The highest nozzle of each spray boom screws into the top of the boom's pipe, and the pipe's wall is too thin for a thread. Design the end piece that goes between them. Two booms per robot, 60 pieces a year.

The pipe is stainless 304, 22 mm outside and 19 inside, cut square. The nozzle has a G1/4 stud that enters 10 mm and is turned to its aim, then held by a sealing lock nut, 19 mm across flats, on your upper face. The nozzle's middle stands 32.5 mm above that face.

Liquid at up to 5 bar passes through, so the joint to the pipe must be tight for good. A person leaning on the nozzle gives 100 N sideways. Crop chemicals attack it inside and out.

A joint that is tight for good on a 1.5 mm wall means a weld, so the piece is 304 like the pipe. It is turned from bar, and pickled and passivated after welding: pickling takes off the heat tint, and passivating restores the surface against the chemicals.

A spigot 18.8 mm across and 8 long drops into the 19 mm bore and centres the piece. Above it a 22 mm shoulder sits on the pipe's end, matching its outside, and the weld runs round that seam. The shoulder is 10 mm high and gives the lock nut a flat face to seal on. Below the weld a gap of 0.1 mm round the spigot stays open to the liquid. 304 corrodes soonest in such a crevice, so the booms are flushed with clean water after spraying.

G1/4 is tapped right through all 18 mm, so the 10 mm stud can be turned to its aim without bottoming, and the liquid has a clear way. The spigot's wall is still 2.8 mm. Leaning gives 100 N × 42.5 mm = 4.3 N·m at the seam, under 10 MPa there.

The model, in CadQuery:

```python
"""Boom top. Welded into the pipe; tapped G1/4 for the end nozzle.

Drawn upside down: origin on the pipe's end, the spigot towards +z, the lock nut's face at z = -10.
"""

import cadquery as cq

G14 = 13.16
PIPE_D = 22
PIPE_WALL = 1.5
BOOM_TOP_H = 10
BOOM_SPIGOT = 8
BOOM_SPIGOT_D = PIPE_D - 2 * PIPE_WALL - 0.2
BOOM_TOP = [
    (PIPE_D - 1, -BOOM_TOP_H),
    (PIPE_D, 0.5 - BOOM_TOP_H),
    (PIPE_D, 0),
    (BOOM_SPIGOT_D, 0),
    (BOOM_SPIGOT_D, BOOM_SPIGOT - 0.5),
    (BOOM_SPIGOT_D - 1, BOOM_SPIGOT),
]


def turned(profile):
    """A profile of (diameter, z), revolved about z."""
    return (
        cq.Workplane("XZ")
        .polyline([(d / 2, z) for d, z in profile])
        .close()
        .revolve(360, (0, 0, 0), (0, 1, 0))
    )


top = turned([*BOOM_TOP, (G14, BOOM_SPIGOT), (G14, -BOOM_TOP_H)])

result = top
```
